Two plastic half-rings carry the bumper and meet in the middle of each side of the robot, with a 3.6 mm gap. Design the piece that joins them there, from below.

Datum: the middle of the gap, on the line of the screw holes, at the underside of the flanges. The flanges are 3 mm thick, with 3.4 mm holes at 12 and 30 mm to each side of the gap. A steel ledge of the chassis runs 6.0 mm below, from 17.5 mm inboard of the hole line to 4.5 mm outboard. The bumper slides 10 mm along it either way and must not rub.

Stay within 16 mm inboard of the hole line, because the wheel turns 25 mm inboard and a side push shifts the bumper up to 7 mm, and within 9 mm outboard. A push of 200 N on the bumper puts up to 100 N through each joint. A guest's foot may also press down with 300 N, and that load should reach the ledge before the flanges break. Screws can be driven only from above. 6,000 a year.

Since nobody can hold a nut underneath, the piece itself carries the threads: four M3 holes at ±12 and ±30 mm. That asks for metal, and a flat bar of mild steel, laser-cut, tapped and zinc plated, does it without a die.

The thickness settles the foot's load. At 4.76 mm, 1.24 mm stays free above the ledge. The bumper slides without rubbing, and under a foot the flanges bend only that far before steel rests on steel. An M3 × 6 screw through the flange uses 3 mm of it, or six turns of thread.

The bar is 80 mm long, which leaves 10 mm beyond the outer holes. It is 16 mm wide but not centred on them: it reaches 10.5 mm inboard and 5.5 mm outboard, so that most of its width lies over the ledge and its outer edge keeps clear of the half-rings' outer wall. The corners are rounded with 3 mm.

CAD program (build123d, mm):

```python
"""Bumper splice. Lies under the flanges of both half-rings, 1.2 above the steel ledge of the chassis, which takes a foot's load from it.
The origin is the middle of the bar's underside, 2.5 inboard of the brief's datum and 4.76 below it; x points outboard."""

from build123d import *

CUT = Mode.SUBTRACT
BOTH = (-1, 1)
SPLICE_X, SPLICE_W, SPLICE_L, SPLICE_SCREW_X, SPLICE_SCREW_Y = 235, 16, 80, 237.5, (12, 30)  # joins the carrier's halves on each flank
T_ARM = 4.76
SPLICE_SCREWS = [(s * SPLICE_SCREW_X, t * y) for s in BOTH for t in BOTH for y in SPLICE_SCREW_Y]
SPLICE_HOLES = [(x - SPLICE_X, y) for x, y in SPLICE_SCREWS if x > 0]

with BuildPart() as splice:
    with BuildSketch():
        RectangleRounded(SPLICE_W, SPLICE_L, 3)
        with Locations(*SPLICE_HOLES):
            Circle(1.5, mode=CUT)
    extrude(amount=T_ARM)

result = splice.part
```
